The rear arms of a quadcopter end in an open tube, clamped between a motor saddle above and a clamp below. Each end needs a light cover that keeps rain out and continues the mount's shape. Datum: arm axis below the motor; u outward, z up.

- Tube: ends at u = 22.5; its bore is a square on edge, 13.97 mm across flats.
- Saddle: its end face leans from u = 23.8 at z = 0 to u = 21.5 at z = 25.8; it is 34 mm wide at z = 2 and 25 mm at the top.
- Clamp: ends at u = 23.6, underside at z = −13.5, 34 mm wide with 10 mm bevels below.
- A 2.5 mm hole runs upright through clamp and tube wall at u = 14, for a screw.
- The spinning motor sweeps out to u = 34, above z = 32.
- Knocks in handling; 240 a year.

Slanting faces, a plug and a hollow in one small piece suit powder printing, and PA12 takes knocks.

A round plug of 13.6 mm enters the tube by 12.6 mm and centres the cap in the square bore. A tab 1.5 mm thick runs back under the clamp to u = 10. One 2.2 mm thread-forming screw goes up through tab, clamp and tube into a 1.7 mm pilot hole in the plug, so it locks all of them together.

The inner face starts at u = 23.9 and leans 5° with the saddle, a tenth of a millimetre clear of it. The flanks carry on the saddle's taper, and the underside the clamp's bevels. The top rises only to z = 27, well under the motor, and the outer face slopes back from there.

The weight hangs at the very end of an arm, so above the plug the cap is hollow with a 1.6 mm wall, open toward the saddle.

The part in build123d (millimetres):

```python
"""End cap. Closes the tube's end. A screw through its tab, the clamp cap and the tube goes into its plug."""

import math
from build123d import *

PILOT = 1.7
ROTOR_TILT = 5
SADDLE_TOP_W = 25
MOUNT_W = 34
CAP_OUT = 23.6
CAP_H = 13.5
CAP_CHAMFER = 10
TIP_SCREW_U, TIP_SCREW_HOLE, TIP_TAB_T, TIP_TAB_W, PLUG_D, PLUG_L = 14, 2.5, 1.5, 12, 13.6, 14
TIP_POCKET_Z, TIP_POCKET_WALL = 8.5, 1.6  # the cap is hollow above its plug
FIN_TOP = (39.5, 27)
FIN_TIP = (15.5, -91)
BASE = (Align.CENTER, Align.CENTER, Align.MIN)
SUBTRACT = Mode.SUBTRACT


def tan(angle):
    return math.tan(math.radians(angle))


def outline(points, radius=0):
    """A closed outline. A point's third number is the radius of that corner."""
    with BuildSketch() as sketch:
        Polygon(*[p[:2] for p in points], align=None)
        for p in points:
            if r := p[2] if len(p) > 2 else radius:
                fillet(sketch.vertices().sort_by_distance((*p[:2], 0))[0], r)
    return sketch.sketch


def track(points, width):
    """What a round cutter leaves along a line."""
    with BuildSketch() as sketch:
        for a, b in zip(points, points[1:]):
            SlotCenterPoint(((a[0] + b[0]) / 2, (a[1] + b[1]) / 2), b, width)
    return sketch.sketch


def level(z):
    return Plane.XY.offset(z)


def facing(at, way):
    return Plane(origin=at, z_dir=way).location


def hole(at, way, d, depth, mode=SUBTRACT):
    with Locations(facing(at, way)):
        Cylinder(d / 2, depth, align=BASE, mode=mode)


def boss(at, way, d, height):
    hole(at, way, d, height, Mode.ADD)


def faceted(facets, inside, inset=0, across=(-1, 1, 1)):
    """A symmetric convex body. Each facet is given by three of its points, on one side."""
    with BuildPart() as body:
        with Locations(inside):
            Box(400, 400, 400)
        for points in facets:
            planes = []
            for signs in ((1, 1, 1), across):
                a, b, c = (Vector(*[v * s for v, s in zip(p, signs)]) for p in points)
                normal = (b - a).cross(c - a).normalized()
                normal *= math.copysign(1, normal.dot(a - Vector(inside)))
                origin = a - normal * inset
                if all((normal - p.z_dir).length > 1e-6 for p in planes):
                    planes.append(Plane(origin=origin, z_dir=normal))
            for plane in planes:
                split(bisect_by=plane, keep=Keep.BOTTOM)
    return body.part


def flat(z):
    return [(0, 0, z), (1, 0, z), (0, 1, z)]


face, half = CAP_OUT + 0.3, MOUNT_W / 2
facets = [[(22, 0, 25.6), (22, 1, 25.6), (FIN_TOP[0], 0, FIN_TOP[1])], [(FIN_TOP[0], 0, FIN_TOP[1]), (FIN_TOP[0], 1, FIN_TOP[1]), (FIN_TIP[0], 0, FIN_TIP[1])],
          [(face, half, 2), (22, SADDLE_TOP_W / 2, 25.6), (34, 13.2, 2)], [(face, half, 2), (face, half, 0), (34, 13.2, 2)],
          [(face, half, CAP_CHAMFER - CAP_H), (face, half - CAP_CHAMFER, -CAP_H), (34, 13.2, CAP_CHAMFER - CAP_H)], flat(-CAP_H - TIP_TAB_T), [(21, 0, 0), (21, 1, 0), (21, 0, 1)]]
inside, across = (28, 0, 15), (1, -1, 1)
with BuildPart() as cap:
    add(faceted(facets, inside, across=across))
    add(faceted([*facets[:3], flat(TIP_POCKET_Z - TIP_POCKET_WALL)], inside, TIP_POCKET_WALL, across), mode=SUBTRACT)  # its pocket follows top, back and flanks
    extrude(Plane.XZ * outline([(face, -CAP_H), (face, 0), (face - 30 * tan(ROTOR_TILT), 30), (0, 30), (0, -CAP_H)]), MOUNT_W, both=True, mode=SUBTRACT)
    extrude(level(-CAP_H) * track([(TIP_SCREW_U + 1, 0), (face, 0)], TIP_TAB_W - 2), -TIP_TAB_T)
    boss((face + 1, 0, 0), (-1, 0, 0), PLUG_D, PLUG_L + 1)
    chamfer(cap.faces().sort_by(Axis.X)[0].edges(), 0.6)
    hole((TIP_SCREW_U, 0, -CAP_H), (0, 0, -1), TIP_SCREW_HOLE, TIP_TAB_T)
    hole((TIP_SCREW_U, 0, -PLUG_D / 2), (0, 0, 1), PILOT, 6)

result = cap.part
```
